This is the seat of an outdoor clay target thrower; its operator sits astride a beam and leans on a folding backrest. Datum: the seat's underside, directly below the backrest's hinge axis; y points forward.

- Support: two steel straps across the beam at y = 90 and 240 mm, each with 5.5 mm holes 85 mm to either side of the middle, for 4.8 × 25 mm tapping screws. A pad 80 mm wide supports it from y = −20 to 62 mm. All are level with the datum.
- Backrest: two uprights, up to 34 mm wide, centred 128 mm to either side. They turn on 5 mm pins 43 mm above the datum and fold forward onto the seat.
- Raised, the uprights' heels reach 38 mm below the pins and must find a stop in front of them. At the datum's level their front faces follow an arc of 1,198 mm radius, centred on x = 0, y = 1,200 mm; upward they lean forward by 2 degrees.
- Loads: 1,200 N from the sitter. A 300 N push on the backrest, 250 mm above the hinge, puts about 1 kN on each heel.
- Rain and sun; 2,000 a year.

A broad, shaped seat with hinge ears and screw bosses is one injection moulding in a black, UV-stabilised grade of PP-GF30. Plain polypropylene turns brittle in the sun, and the loaded ears with it. The skin is 3.2 mm, and the general ribs start from 2.4 mm, thinner than the skin so that they leave little sink on top. They cross at the four bosses, which take screws from below. Only the middle ribs and the bosses reach the datum. The rim ends 4.5 mm higher, so the sitter's weight goes into the straps and pad and not into the edge.

Each upright stands between two ears, 5.5 mm thick at the foot. Pin and heel form a couple of about 1 kN, so 4 mm ribs run on under the skin from the ears and from where the heels press. The rear wall follows the backrest's curve and is itself the stop.

Everything draws in one direction, with 0.6 degrees of draft on ribs and ears and 2 degrees on the outside. The hinge holes lie across that direction and are drilled afterwards.

The model, in FreeCAD:

```python
"""Seat pan, moulded in black, UV-stabilised PP-GF30."""

import math

import FreeCAD as App
import Part
from FreeCAD import Vector

HINGE_UP = 43
HINGE_PIN = 5
SKIN, RIB, DRAFT = 3.2, 2.4, 0.6
PAN_W, PAN_L, PAN_CORNER, PAN_EDGE, PAN_DRAFT = 312, 298, 14, 7, 2
PAN_TOP = [(-20, 28), (60, 30), (150, 37), (240, 41), (310, 39)]
DECK_INSET, DECK_UP, SKIRT = 13, 0.8, 4.5  # only the middle ribs reach below the skirt
BAR_YS, BAR_H, BAR_LIP, BAR_LIP_H = (-12, 24), 33, 1.5, 9
SLOT_X, SLOT_YS = 128, (48, 266)
BOSS_X, BOSS_YS, BOSS_D, BOSS_HOLE = 85, (90, 240), 9.8, 4.1
PAN_RIB_XS, PAN_RIB_YS = (-BOSS_X, -28, 28, BOSS_X), (35, BOSS_YS[0], 165, BOSS_YS[1])
SEAT_SCREWS = [(side * BOSS_X, y) for y in BOSS_YS for side in (-1, 1)]
EAR_T, EAR_R, EAR_TOE = 5.5, 10, 33
EAR_RIB = 4  # runs on under the skin from each ear, and from the wall in front of each heel of the backrest
CURVE_R = 1200
POST_X = 128
POST_W = 34
BACK_FRONT = [(2, -HINGE_UP), (3.3, -6), (-3, 13), (2, 24), (-7, 42), (-13, 105), (-8, 163), (7, 250), (16, 343)]
EAR_XS = [POST_X + side * (POST_W + EAR_T + 0.4) / 2 for side in (-1, 1)]


def drafted_block(x, y, z, width, depth, height, draft=DRAFT):
    """A block that narrows away from the rectangle centred on x, y, z; a negative height runs down."""
    h = abs(height)
    s = h * math.tan(math.radians(draft))
    w, d = width / 2, depth / 2
    block = Part.makeWedge(-w, 0, -d, s - d, s - w, w, h, d, d - s, w - s)
    turn = App.Rotation(Vector(1, 0, 0), 90 if height > 0 else -90)
    block.Placement = App.Placement(Vector(x, y, z), turn)
    return block


def pan_outline(inset, corner, z):
    """The pan's outline in plan, with rounded corners."""
    half, front = PAN_W / 2 - inset, PAN_L - inset
    rear_r = CURVE_R - BACK_FRONT[0][0] - inset
    cx, cy = half - corner, front - corner
    rear_y = CURVE_R - math.sqrt((rear_r - corner) ** 2 - cx**2)
    tilt = math.degrees(math.asin(cx / (rear_r - corner)))
    up = Vector(0, 0, 1)
    return Part.Wire([
        Part.makeLine(Vector(half, rear_y, z), Vector(half, cy, z)),
        Part.makeCircle(corner, Vector(cx, cy, z), up, 0, 90),
        Part.makeLine(Vector(cx, front, z), Vector(-cx, front, z)),
        Part.makeCircle(corner, Vector(-cx, cy, z), up, 90, 180),
        Part.makeLine(Vector(-half, cy, z), Vector(-half, rear_y, z)),
        Part.makeCircle(corner, Vector(-cx, rear_y, z), up, 180, 270 - tilt),
        Part.makeCircle(rear_r, Vector(0, CURVE_R, z), up, 270 - tilt, 270 + tilt),
        Part.makeCircle(corner, Vector(cx, rear_y, z), up, 270 + tilt, 360),
    ])


def pan_block(inset, drop, edge):
    """The pan's solid form; its rear edge follows the heels of the backrest."""
    height = 50
    shrink = height * math.tan(math.radians(PAN_DRAFT))
    corner = max(PAN_CORNER - inset, 6)
    plan = pan_outline(inset, corner, 0)
    plan_top = pan_outline(inset + shrink, corner - shrink, height)

    points = [Vector(-PAN_W, y, z - drop) for y, z in PAN_TOP]
    curve = Part.BSplineCurve()
    curve.interpolate(points)
    sides = Part.makePolygon([
        points[-1],
        Vector(-PAN_W, PAN_TOP[-1][0], -1),
        Vector(-PAN_W, PAN_TOP[0][0], -1),
        points[0],
    ])
    side_view = Part.Face(Part.Wire([curve.toShape()] + sides.Edges)).extrude(Vector(2 * PAN_W, 0, 0))

    block = Part.makeLoft([plan, plan_top], True, True).common(side_view)
    if edge:
        top = max(block.Faces, key=lambda face: face.CenterOfMass.z)
        block = block.makeFillet(edge, top.Edges)
    return block


def pan_bar(inset):
    """The raised rear edge between the uprights."""
    height = BAR_H - inset
    bar = drafted_block(
        0, sum(BAR_YS) / 2, 0, 2 * (EAR_XS[0] + 1 - inset), BAR_YS[1] - BAR_YS[0] - 2 * inset, height
    )
    edges = [e for e in bar.Edges if e.BoundBox.ZMin > height - 0.1 and e.BoundBox.XLength > 1]
    return bar.makeFillet(PAN_EDGE - inset, edges)


def screw_cones(bottom_radius, top_radius, height):
    """A cone standing at each of the seat screws."""
    return Part.makeCompound(
        [Part.makeCone(bottom_radius, top_radius, height, Vector(x, y, 0)) for x, y in SEAT_SCREWS]
    )


def pan_room():
    """The hollow under the pan, between its ribs and screw bosses."""
    top = 45
    ribs = [(x, PAN_L / 2, RIB, PAN_L + 40) for x in PAN_RIB_XS] + [(0, y, PAN_W, RIB) for y in PAN_RIB_YS]
    for side in (-1, 1):
        ribs += [(side * x, 0, EAR_RIB, 2 * reach) for x, reach in ((EAR_XS[0], PAN_L), (POST_X, PAN_RIB_YS[0]), (EAR_XS[1] - 1.5, PAN_RIB_YS[1]))]
    hollow = pan_block(SKIN, SKIN - DECK_UP, PAN_EDGE - SKIN)
    pins = screw_cones(BOSS_HOLE / 2, BOSS_HOLE / 2 - 0.4, top)
    room = hollow.fuse(pan_bar(SKIN))
    for x, y, w, h in ribs:
        room = room.cut(drafted_block(x, y, top, w, h, -(top + 1)))
    room = room.cut(screw_cones(BOSS_D / 2, BOSS_D / 2 + 0.45, top))
    return room.fuse(hollow.common(pins))


def slot_outline(x, y, z, radius):
    """A slot along X, its end centres 4 mm apart."""
    a, b = x - 2, x + 2
    up = Vector(0, 0, 1)
    return Part.Wire([
        Part.makeLine(Vector(a, y - radius, z), Vector(b, y - radius, z)),
        Part.makeCircle(radius, Vector(b, y, z), up, -90, 90),
        Part.makeLine(Vector(b, y + radius, z), Vector(a, y + radius, z)),
        Part.makeCircle(radius, Vector(a, y, z), up, 90, 270),
    ])


drilled = True

crown = [
    Vector(-EAR_T, EAR_R * math.cos(math.radians(a)), HINGE_UP + EAR_R * math.sin(math.radians(a)))
    for a in (45, 110, 175)
]
ear_sides = Part.makePolygon([
    crown[2],
    Vector(-EAR_T, BAR_YS[0] - 0.5, 0),
    Vector(-EAR_T, EAR_TOE + 1, 0),
    Vector(-EAR_T, EAR_TOE, 27),
    crown[0],
])
ear = Part.Face(Part.Wire([Part.Arc(*crown).toShape()] + ear_sides.Edges)).extrude(Vector(2 * EAR_T, 0, 0))
ear = ear.common(drafted_block(0, 0, 0, EAR_T, 80, HINGE_UP + 2 * EAR_R))

part = pan_block(0, 0, PAN_EDGE).fuse(pan_block(DECK_INSET, -DECK_UP, 0)).fuse(pan_bar(0))
lip = drafted_block(0, BAR_YS[0], 0, 2 * EAR_XS[0], 2 * BAR_LIP, BAR_LIP_H)
part = part.fuse(lip)
for x in EAR_XS:
    for side in (-1, 1):
        part = part.fuse(ear.translated(Vector(side * x, 0, 0)))
part = part.removeSplitter().cut(pan_room())

middle = drafted_block(
    0,
    (PAN_RIB_YS[0] + BOSS_YS[1]) / 2,
    SKIRT,
    2 * BOSS_X + 30,
    BOSS_YS[1] - PAN_RIB_YS[0] + 30,
    -SKIRT,
    30,
)
below = Part.makeBox(2 * PAN_W, 3 * PAN_L, SKIRT, Vector(-PAN_W, -1.5 * PAN_L, 0)).cut(middle)
part = part.cut(below)

slot_growth = 30 * math.tan(math.radians(DRAFT))
for y in SLOT_YS:
    for side in (-1, 1):
        outlines = [slot_outline(side * SLOT_X, y, 20, 2), slot_outline(side * SLOT_X, y, 50, 2 + slot_growth)]
        part = part.cut(Part.makeLoft(outlines, True, True))

if drilled:
    part = part.cut(
        Part.makeCylinder(HINGE_PIN / 2, 2 * PAN_W, Vector(-PAN_W, 0, HINGE_UP), Vector(1, 0, 0))
    )

result = part.removeSplitter()
Part.show(result)
```
